Close the upper end of a robot's radio box and carry its two aerials. 60 a year; it stands in the rain, IP65.

The box is aluminium section, 200 x 100 mm outside, 4 mm wall, outer corners of 7 mm. Its edge is z = 0, and x and y start from its centre. A foam gasket lies on the edge and is 2 mm thick when squeezed. The box has holes for M4 screws 7 mm below the edge: at x = ±60 in the wall at y = +50, and at y = 24 in both end walls. The screws are 12 mm long, with bonded sealing washers 1 mm thick under their heads. The radio inside begins 40 mm down.

Two whip aerials, 320 mm tall, screw in at (-74, -26) and (58, -26) with M12 x 1.5 threads 12 mm long. Branches will catch them; count on 20 N at the tip. A breather vent, also M12, goes in at (-30, 6).

Twenty newtons at the tip of a 320 mm whip make 6.4 N m at its thread, too much for a sheet lid. So I mill the lid from a 6061-T6 block: a 6 mm plate with the box's outline, and below it a plug 15 mm deep that fits the box with 0.15 mm of play all round. Extruded section this wide can be off by about 1 mm, and a plug cut for the nominal 192 x 92 mm may then not go in. So measure the inside of each batch of boxes first, and enter the smallest width and depth as RADIO_INSIDE: the program makes the plug 0.3 mm less, both ways, and moves the threads with its faces. A plug drawn 1 mm smaller for all boxes would be too loose: in a box on size, the two screws at y = +50 would draw it 0.65 mm aside, and the end screws have only 0.25 mm of room in 4.5 mm holes.

The strip under the aerials stays solid, so each M12 thread has 21 mm of metal and the whip's full 12 mm engages. The rest of the plug is pocketed, which takes off about 270 g. The vent goes through the thin plate there.

The screws come in from the sides, so none passes through the top, where water stands. Their holes in the box lie below the gasket, so each needs its sealing washer. Their four M4 threads lie in the plug's edge, 9 mm below the plate: the box's 7 mm plus 2 mm of squeezed gasket. The pocket leaves a rim of at least 13.8 mm there, or 13.3 mm for a box 1 mm under size, enough for blind threads, whose drill points end 10.8 mm deep. A chamfer of 1.5 mm breaks the top edge.

CAD program (CadQuery, mm):

```python
"""Radio top. z = 0 is the plate's underside, 2 mm above the box's edge."""

from math import radians, tan
import cadquery as cq

PITCH = {3: 0.5, 4: 0.7, 5: 0.8, 6: 1, 8: 1.25, 10: 1.5, 12: 1.75}
FOAM_SET = 2
MAST_CORNER = 7
RADIO_BOX = (200, 100)
RADIO_INSIDE = (192, 92)  # of a box on size; enter the smallest width and depth measured in the batch
RADIO_END_T = 6
WHIPS = ((-74, -26), (58, -26))
RADIO_VENT = (-30, 6)
X, Y = cq.Vector(1, 0, 0), cq.Vector(0, 1, 0)


def oblong(x0, x1, y0, y1, radius, height):
    """A block on z = 0 with rounded upright edges; a negative height goes down."""
    return (
        cq.Workplane("XY")
        .center((x0 + x1) / 2, (y0 + y1) / 2)
        .rect(x1 - x0, y1 - y0)
        .extrude(height)
        .edges("|Z")
        .fillet(radius)
    )


def spot(x, y, z, out):
    """The place of a hole or screw; its own z points out of the work."""
    return cq.Plane(origin=(x, y, z), normal=out).location


def tap(part, places, m, reach):
    """A blind thread for a screw that goes in by reach, with the tap drill's hole and point under it."""
    core, depth = (m - PITCH[m]) / 2, reach + 2 * PITCH[m]
    floor = depth + 2 * PITCH[m]
    tool = (
        cq.Workplane("XZ")
        .polyline([
            (0, 0),
            (m / 2, 0),
            (m / 2, -depth),
            (core, -depth),
            (core, -floor),
            (0, -floor - core * tan(radians(31))),
        ])
        .close()
        .revolve(360, (0, 0, 0), (0, 1, 0))
        .val()
    )
    for place in places:
        part = part.cut(cq.Workplane(obj=tool.moved(place)))
    return part


RADIO_PLUG = 15
RADIO_SCREW_IN = 7


def radio_end_screws(z, half_w, half_d):
    """In the faces of a block of that half width and half depth."""
    return [spot(x, half_d, z, Y) for x in (-60, 60)] + [spot(side * half_w, 24, z, X * side) for side in (-1, 1)]


w, d = RADIO_BOX[0] / 2, RADIO_BOX[1] / 2
plug_w, plug_d = (inside / 2 - 0.15 for inside in RADIO_INSIDE)

plate = oblong(-w, w, -d, d, MAST_CORNER, RADIO_END_T).faces(">Z").edges().chamfer(1.5)
plug = oblong(-plug_w, plug_w, -plug_d, plug_d, 3.5, -RADIO_PLUG)
plug = plug.cut(oblong(30 - w, w - 18, -12, d - 18, 11, -RADIO_PLUG))

p = (
    plate.union(plug)
    .faces(">Z")
    .workplane(origin=(0, 0, 0))
    .pushPoints([*WHIPS, RADIO_VENT])
    .hole(12)
)
result = tap(p, radio_end_screws(-(RADIO_SCREW_IN + FOAM_SET), plug_w, plug_d), 4, 7)
```
